- The stiff, visible part of a painting robot's forearm, between two flanges that are welded to its ends.
- Length between the weld faces: 182.5 mm.
- The flanges are turned to suit the tube. Their rims are 138 mm across, and screw heads 10 mm across sit behind them on a circle of 123.
- A shaft of 72 mm turns inside and needs at least 4 mm of air all round.
- Load at the rear end: 240 N m of bending and 150 N m of torque.
- Under that bending, a point 560 mm ahead of the rear end may move by 0.08 mm at most because of this piece.
- Outside it meets overspray and solvent.
- 300 a year.

Stiffness decides here, not strength. The screw heads reach in to a diameter of 113, so there is room for a tube of 96 mm and a tool beside it.

With a wall of 6 mm, the second moment of area is 1.73 million mm⁴. Then 240 N m over 182.5 mm tilts the front end by 0.12 mrad, which moves the distant point by about 0.06 mm. A wall of 3 mm would give 0.10 mm and miss the limit. Stress is small: 240 N m / 35,900 mm³ = 7 MPa.

The bore of 84 mm leaves 6 mm of air round the shaft.

Precision tube isn't stocked at 96 mm outside. The piece is cut from tube of 100 x 8, which already has the bore of 84 mm, then turned to 96 mm true to that bore and faced square to length. S355 welds without trouble. Nothing else is cut on it, as the flanges carry all seats and are finished after welding. Then the whole is painted.

CAD program (FreeCAD, mm):

```python
"""Outer tube."""

import FreeCAD as App
import Part
from FreeCAD import Vector

FOREARM_LONG = 855

SHIM = 0.5
BOX_FRONT = 220
MOTOR_PLATE_THICK = 24
CASE_Z = BOX_FRONT + MOTOR_PLATE_THICK
CASE_LONG = 242
CAP_THICK = 28
WRIST_BACK = 84

CAP_Z = CASE_Z + CASE_LONG
SPINDLE_END = CAP_Z + CAP_THICK + 2
TUBE_END, TUBE_D, TUBE_WALL, TUBE_NECK = FOREARM_LONG - WRIST_BACK - SHIM, 96, 6, 36
OUTER_TUBE_LONG = TUBE_END - SPINDLE_END - 2 * TUBE_NECK


def make_outer_tube():
    outside = Part.makeCylinder(TUBE_D / 2, OUTER_TUBE_LONG)
    bore = Part.makeCylinder(TUBE_D / 2 - TUBE_WALL, OUTER_TUBE_LONG + 2, Vector(0, 0, -1))
    return outside.cut(bore)


result = make_outer_tube()
Part.show(result)
```
